The tray carries a mower's electrics and is loaded on the bench, then lowered into the rear box. Datum: x to the left of the middle, y rearward, in mm.

- It rests on four ledges with M6 threads at x = ±280, y = 1000 and 1162. The box is 588 wide inside, from y = 967 to 1195; cables drop in front of the tray and behind it.
- Two batteries, 5.9 kg each, fill x = 20 to 174, and are 181 long about y = 1081. Foam strips 5 thick hold their ends. The strap's M6 bolts: x = 2 and 192, y = 1081.
- Other M6 bolts: (-127 and -37, 1001 and 1161), (232, 1028 and 1092), (201 and 271, 1139).
- Circuit board on six M3 standoffs: x = -253 and -163, y = 1006, 1081, 1156.
- An oil filler with a 22 cap rises at (192, 1114).
- All bolts are worked from above. Vibration throughout. 300 yearly.

About 13 kg has to hang between ledges 560 mm apart and shake for years. A flat 3 mm sheet would sag about 5 mm under that weight at mid-span. Folding up a 24 mm rim at front and rear makes it more than forty times stiffer, so I keep 3 mm S235, laser-cut and folded twice.

The rims also hold the batteries. They stand 188 mm apart inside, which leaves 3.5 mm at each end of a 181 mm battery and squeezes the 5 mm foam by 30%.

The tray is 586 mm long, 1 mm clear of each wall. Over the rims it measures 194 mm, leaving 17 mm in front and behind for cables.

Ten 8.7 mm holes take self-clinching M6 nuts, so every unit is bolted from above with no spanner underneath. Six 4.2 mm holes take pressed standoffs. The filler gets a 26 mm hole, 2 mm clear round its cap.

The model, in CadQuery:

```python
"""Tray."""

import cadquery as cq

SIDES = (1, -1)  # left, right
CLEAR = {3: 3.4, 4: 4.5, 6: 6.6, 8: 9, 10: 11, 12: 13}
WALL_X = 294
FILLER = (192, 1114)
FILLER_CAP = 22
CLINCH_HOLE = 8.7  # self-clinching nut M6
TRAY_T = 3
TRAY_Y = 1081
TRAY_DEEP = 188
LEDGE_W = 28
TRAY_BOLTS = [(s * (WALL_X - LEDGE_W / 2), TRAY_Y + way * 81) for s in SIDES for way in SIDES]
BATTERY, BATTERY_X = (77, 181, 167), 97
STRAP_BOLTS = [(BATTERY_X + s * (BATTERY[0] + 18), TRAY_Y) for s in SIDES]
CONTROLLER_AT = (-82, TRAY_Y)
CONTROLLER_BOLTS = [(s * 45, way * 80) for s in SIDES for way in SIDES]
CONTACTOR_AT, CONTACTOR_BOLTS = (232, 1060), [(0, way * 32) for way in SIDES]
FUSES_AT = (236, 1139)
FUSES_BOLTS = [(s * 35, 0) for s in SIDES]
UNIT_BOLTS = [(x + u, y + v) for (x, y), feet in ((CONTROLLER_AT, CONTROLLER_BOLTS), (CONTACTOR_AT, CONTACTOR_BOLTS), (FUSES_AT, FUSES_BOLTS)) for u, v in feet]
BOARD = (100, 160, 1.6)
BOARD_AT = (-208, TRAY_Y)
STANDOFF_D = 4.2
BOARD_HOLES = [(s * (BOARD[0] / 2 - 5), way * (BOARD[1] / 2 - 5)) for s in SIDES for way in (-1, 0, 1)]


def around(centre, offsets):
    return [(centre[0] + u, centre[1] + v) for u, v in offsets]


out, rim = TRAY_DEEP / 2 + TRAY_T, 24
length = 2 * (WALL_X - 1)
inside = (
    cq.Workplane("XY", origin=(0, TRAY_Y, TRAY_T))
    .box(length, TRAY_DEEP, rim - TRAY_T, centered=(True, True, False))
    .edges("|X and <Z")
    .fillet(TRAY_T)
)
tray = (
    cq.Workplane("XY", origin=(0, TRAY_Y, 0))
    .box(length, 2 * out, rim, centered=(True, True, False))
    .edges("|X and <Z")
    .fillet(2 * TRAY_T)
    .cut(inside)
)
tray = (
    tray.copyWorkplane(cq.Workplane("XY"))
    .pushPoints(TRAY_BOLTS)
    .circle(CLEAR[6] / 2)
    .cutBlind(TRAY_T)
    .pushPoints(STRAP_BOLTS + UNIT_BOLTS)
    .circle(CLINCH_HOLE / 2)
    .cutBlind(TRAY_T)
    .pushPoints(around(BOARD_AT, BOARD_HOLES))
    .circle(STANDOFF_D / 2)
    .cutBlind(TRAY_T)
    .pushPoints([FILLER])
    .circle(FILLER_CAP / 2 + 2)
    .cutBlind(TRAY_T)
)

result = tray
```
